Design the side cover that closes a robot's elbow fork on its drive side, over screw heads that stand up to 5 mm above the fork's machined face. With the elbow axis as datum, that face takes M4 screws at (±61, 22), (0, 65), (-59, -60), (65, -60), (-26, -129), (65, -129), (2, -181) and (56, -181); a gasket between is 0.8 mm thick when squeezed. The opposite cheek will carry a mirrored cover over a cable bundle that stands about 17 mm proud, and both must have the same depth and stay within 25 mm of the face. The outline runs flush with an arm rounded to 76 mm about the axis, which tapers to 73 mm at the face. The face ends at a 3 mm step in the arm, 188.5 mm below the axis. It meets dust and knocks indoors, and carries no working load. Yearly need: 1,500.

A thin, curved shell with nine screw seats suits pressure die casting at this volume. A380 stands up to knocks, and the white paint matches the arm.

The cable bundle under the mirrored cover sets the depth. The crown stands 21 mm above the fork's face, and with a 3 mm wall that leaves 18 mm inside. The flanks slope inward from the rim, which gives the die its draft and carries on the arm's bevels.

Each screw sits in a scallop that opens to the cover's edge. A closed well would need a slender core pin and would collect chips; an open one forms with the outer die half. The scallops widen by 2.5° a side, keep a wall of 2 mm and leave 2.5 mm of metal under the screw head. All nine seats lie at one level, so one length of M4 screw serves throughout.

The part in build123d (millimetres):

```python
"""Far elbow cover. The origin lies on the shoulder axis: the elbow axis is at z = 448, and the fork's machined face at y = 72."""

import math
from functools import cache
from build123d import *

LOWER_ARM = 448  # shoulder axis to elbow axis
STOCK = 1.5  # left on a casting where it is machined
DRAFT, BOSS_DRAFT = 2, 2.5  # of the cover's lower end, and round its screws
CAST_COVER_WALL = 3
SCALLOP_WALL = 1.8
COVER_SEAT = 2.5  # of a cover under a screw head
GASKET_SET = 0.8
CLEAR = {3: 3.4, 4: 4.5, 5: 5.5, 6: 6.6, 8: 9, 12: 13.5}
SINK = {3: 6, 4: 8, 5: 9.5, 6: 11, 8: 15}  # counterbores
CENTRE = [(0, 0)]


def polar(radius, angle, centre=(0, 0)):
    return centre[0] + radius * math.cos(math.radians(angle)), centre[1] + radius * math.sin(math.radians(angle))


def oblong(u0, u1, v0, v1, r):
    """A rectangle with round corners. Outlines are lists of arcs (u, v, radius), anticlockwise, joined by tangents; a hollow arc has a negative radius."""
    return [(u0 + r, v0 + r, r), (u1 - r, v0 + r, r), (u1 - r, v1 - r, r), (u0 + r, v1 - r, r)]


def slope(length, angle=DRAFT):
    return length * math.tan(math.radians(angle))


ARM_SPLIT = -20  # the arm's two halves meet at this y
ARM_TOP = [(0, LOWER_ARM, 76), (4, 377, 73), (-81, 268, -60)]
ARM = [(25, 10, 45), (270, 195, -200), (-74, 268, 150), *ARM_TOP]  # side view
WAIST_HALF, ARM_HALF = 54, 93
ARM_FLANK = [(-60, -60, 5), (WAIST_HALF - 5, -60, 5), (WAIST_HALF + 16, 196, -16), (49, 221, 16), (ARM_HALF - 150, 350, 150),
             (ARM_HALF - 5, 560, 5), (-60, 560, 5)]  # front view of the far half
ARM_BEVEL = ((3, -14), (6, -8), (18, 2))  # inset from the side view, and height over the flank
FORK_OUT = 72
ELBOW_COVER_LOW = 260
ELBOW_SCREWS = [polar(65, a, (0, LOWER_ARM)) for a in (20, 90, 160)] + [(-59, 388), (65, 388), (-26, 319), (65, 319), (2, 267), (56, 267)]


def point(axis, level, u=0, v=0):
    """The place (u, v) in the plane that crosses the axis at that level."""
    return Vector({"X": (level, u, v), "Y": (u, level, v), "Z": (u, v, level)}[axis[-1]])


def way(side):
    return point(side, -1 if side[0] == "-" else 1)


def arcs_of(arcs, inset=0):
    """Start, middle, end, centre and radius of each arc of an outline."""
    arcs = [(u, v, r - inset) for u, v, r in arcs]
    normals = [math.degrees(math.atan2(b[1] - a[1], b[0] - a[0]) - math.acos((a[2] - b[2]) / math.dist(a[:2], b[:2])))
               for a, b in zip(arcs, arcs[1:] + arcs[:1])]
    found = []
    for (u, v, r), enter, leave in zip(arcs, normals[-1:] + normals, normals):
        sweep = (leave - enter) % 360 if r > 0 else -((enter - leave) % 360)
        found.append((*(polar(r, enter + sweep * t, (u, v)) for t in (0, 0.5, 1)), (u, v), r))
    return found


def outline(arcs, level, inset=0, axis="Y"):
    """The sketch of an outline."""
    bends = [[point(axis, level, *p) for p in arc[:3]] for arc in arcs_of(arcs, inset)]
    edges = []
    for bend, following in zip(bends, bends[1:] + bends[:1]):
        edges += [Edge.make_three_point_arc(*bend), Edge.make_line(bend[2], following[0])]
    return Face(Wire(edges))


def pad(arcs, start, end, inset=0, axis="Y", mode=Mode.ADD):
    """Extrudes an outline between two levels."""
    extrude(outline(arcs, start, inset, axis), amount=abs(end - start), dir=point(axis, end - start).normalized(), mode=mode)


def rods(axis, d, start, end, spots=CENTRE, mode=Mode.ADD, taper=0):
    """Round bosses or holes between two levels; with taper they narrow toward the end."""
    planes = [Plane(point(axis, start, *p), z_dir=point(axis, end - start)) for p in spots]
    length = abs(end - start)
    add([Solid.make_cone(d / 2, d / 2 - slope(length, taper), length, p) if taper else Solid.make_cylinder(d / 2, length, p) for p in planes], mode=mode)


def face_off(side, level):
    """Takes away all that stands beyond a machined face."""
    with Locations(Plane(point(side, level), z_dir=way(side))):
        Box(1400, 1400, 700, align=(Align.CENTER, Align.CENTER, Align.MIN), mode=Mode.SUBTRACT)


def edges_at(part, axis, *levels):
    """The edges that lie in the planes at those levels."""
    return [e for e in part.edges() if any(all(abs((e @ t).dot(way(axis)) - level) < 1e-3 for t in (0, 0.4, 1)) for level in levels)]


def flank_at(z):
    """Half the width of the lower arm at a height."""
    bends = arcs_of(ARM_FLANK)[1:-1]
    for (start, _, end, (y, middle), r), (following, *_) in zip(bends, bends[1:]):
        if z <= end[1]:
            return y + math.copysign(math.sqrt(r * r - (z - middle) ** 2), r)
        if z <= following[1]:
            return end[0] + (following[0] - end[0]) * (z - end[1]) / (following[1] - end[1])


def arm_line(inset, level):
    """The lower arm's side view, carried to y = level(z)."""
    edges = []
    for edge, full in zip(outline(ARM, 0, inset).edges(), outline(ARM, 0).edges()):
        steps = max(4, round(full.length / 7))
        spots = [edge @ (k / steps) for k in range(steps + 1)]
        edges.append(Edge.make_spline([(p.X, level(p.Z), p.Z) for p in spots], parameters=list(range(steps + 1))))
    return Wire(edges)


@cache
def arm_skin(start, wall=0):
    """One side of the lower arm from the level start outward, with its elbow cover; with wall, the room in it."""
    lines = [arm_line(wall, lambda z: start),
             *(arm_line(inset + wall, lambda z: flank_at(z) + rise - 0.5 * wall) for inset, rise in ARM_BEVEL),
             arm_line(ARM_BEVEL[-1][0] + wall + 1, lambda z: ARM_HALF + 10)]
    with BuildPart() as skin:
        add(Solid.make_loft(lines, ruled=True))
        pad(ARM_FLANK, -120, 120, wall, "X", Mode.INTERSECT)
    return skin.part


def scallop(spot, angle, screw):
    r = SINK[screw] / 2
    return [(*spot, r), (*polar(24, angle, spot), r + 2)]


def sink(arcs, axis, floor, wall=0):
    """Cuts a recess that widens from its floor outward."""
    loft([outline(arcs, floor + h, -wall - slope(h, BOSS_DRAFT), axis) for h in (0, 45)], mode=Mode.SUBTRACT)


def dished(outside, inside, rim, spots, screw, hole=None):
    """A cover that lies on y = rim: the outer solid less its room. Each screw sits in a scallop that opens to the edge."""
    with BuildPart() as cover:
        add(outside)
        face_off("-Y", rim)
        edge = Wire(edges_at(cover, "Y", rim))
        outward = [edge.closest_points(point("Y", rim, *p))[0] - point("Y", rim, *p) for p in spots]
        scallops = [scallop(p, math.degrees(math.atan2(out.Z, out.X)), screw) for p, out in zip(spots, outward)]
        with BuildPart(mode=Mode.SUBTRACT):
            add(inside)
            for arcs in scallops:
                sink(arcs, "Y", rim - 2, SCALLOP_WALL)
        for arcs in scallops:
            sink(arcs, "Y", rim + COVER_SEAT)
        rods("Y", hole or CLEAR[screw], rim - 1, rim + 5, spots, Mode.SUBTRACT)
    return cover.part


@cache
def make_far_elbow_cover():
    solids = []
    for wall in (0, CAST_COVER_WALL):
        with BuildPart() as solid:
            add(arm_skin(-ARM_SPLIT - STOCK, wall))
            low = ELBOW_COVER_LOW + wall
            loft([outline(oblong(-120, 120, low, 600, 5), y, slope(y - FORK_OUT)) for y in (FORK_OUT, 120)], mode=Mode.INTERSECT)
        solids.append(solid.part)
    return dished(*solids, FORK_OUT + GASKET_SET, ELBOW_SCREWS, 4)


result = make_far_elbow_cover()
```
